- The floor of a box-shaped trolley that slides along a 180 square jib.
- Datum: jib axis and the trolley's middle; x along the jib, y across.
- Two side walls, 16 thick, stand on it with inner faces at y ±98. An acetal liner with its shim lies on its upper face, 98 below the axis.
- Bolted end frames close the box at x ±299.
- Below runs a ball screw, its axis 150 down, with a nut of 76 diameter.
- Two drive plates, 300 long, weld to the underside at y ±42 to ±57; they bring in up to 50 kN along x.
- A hose roller with an 8 thick foot hangs from two M8 × 16 screws at (75, 88) and (185, 88).
- The rope falls pull at y ±149, 50 kN each.
- 12 a year, for outdoor use.

The space above the nut settles the thickness. The nut's top is 112 below the jib axis and the floor starts at 98. A 16 mm plate like the walls would hit it; 10 mm leaves 4 for liner wear.

It is enough for the loads. The falls hang outside the walls and squeeze the floor with 50 × 43 / 209 = 10 kN, under 2 MPa. The screw's thrust acts 47 below the plate's middle, so the drive plates also push and pull on the floor: up to 78 N/mm at their ends, 49 from the roots of the seams that hold it to the walls, which bends it with about 230 MPa.

Ten millimetres also suits the hose roller: its screws enter 8 and stop short of the liner, so the holes can be tapped right through. The plate is S355, laser-cut to 598 × 228, flush with the walls outside. Edges are broken by 0.5, and the threads are cut after welding.

The seams to the walls need a groove: flush outside, the plate gives a fillet no ledge, and shim and liner fill the corner inside. So both long upper edges have a bevel of 8 × 45°, which is welded full and ground flush. The walls stand on the 8 that remain inside it.

The part in build123d (millimetres):

```python
"""Trolley bottom. z = 0 is its underside, 108 below the jib axis; x and y run as in the brief."""

from build123d import *

SLIDE_PLAY = 0.5
SHIM = 1.5
EDGE_BREAK = 0.5  # cut edges that a hand or a hose meets are ground to this chamfer before welding and painting; small pieces are tumbled instead
WELD_BEVEL = 8  # at 45 degrees, under the outer half of each wall; welded full and ground flush
FALL_AT = (88, 130)
GUIDE_AT = 130
GUIDE_BOLT = 55
JIB_TUBE = 180
SLEEVE_LENGTH, SLEEVE_PLATE, SLEEVE_FLOOR = 610, 16, 10
LINER_THICK = 6
KEEPER_THICK = 6
SLEEVE_HALF = SLEEVE_LENGTH / 2 - KEEPER_THICK
SLEEVE_INSIDE = JIB_TUBE / 2 + SLIDE_PLAY + LINER_THICK + SHIM
SLEEVE_OUTSIDE = SLEEVE_INSIDE + SLEEVE_PLATE
BOTH = (-1, 1)


def holes(d, points):
    """Through holes along z."""
    with Locations(*points):
        Hole(d / 2)


def break_edges(piece, axis=Axis.Z):
    """Chamfers both faces of a plate round its outline and the openings that it has so far, or both ends of a tube."""
    chamfer(piece.faces().filter_by(axis).edges(), EDGE_BREAK)


GUIDE_BOLTS = [(GUIDE_AT + side * GUIDE_BOLT, FALL_AT[0]) for side in BOTH]


def flat(length, width, thickness):
    with BuildPart() as plate:
        with BuildSketch():
            Rectangle(length, width)
        extrude(amount=thickness)
    return plate.part


with BuildPart() as plate:
    add(flat(2 * SLEEVE_HALF, 2 * SLEEVE_OUTSIDE, SLEEVE_FLOOR))
    break_edges(plate)
    with Locations(*(Pos(0, side * SLEEVE_OUTSIDE, SLEEVE_FLOOR) * Rot(45, 0, 0) for side in BOTH)):  # grooves for the seams to the walls
        Box(SLEEVE_LENGTH, WELD_BEVEL * 2**0.5, WELD_BEVEL * 2**0.5, mode=Mode.SUBTRACT)
    holes(8, GUIDE_BOLTS)

result = plate.part
```
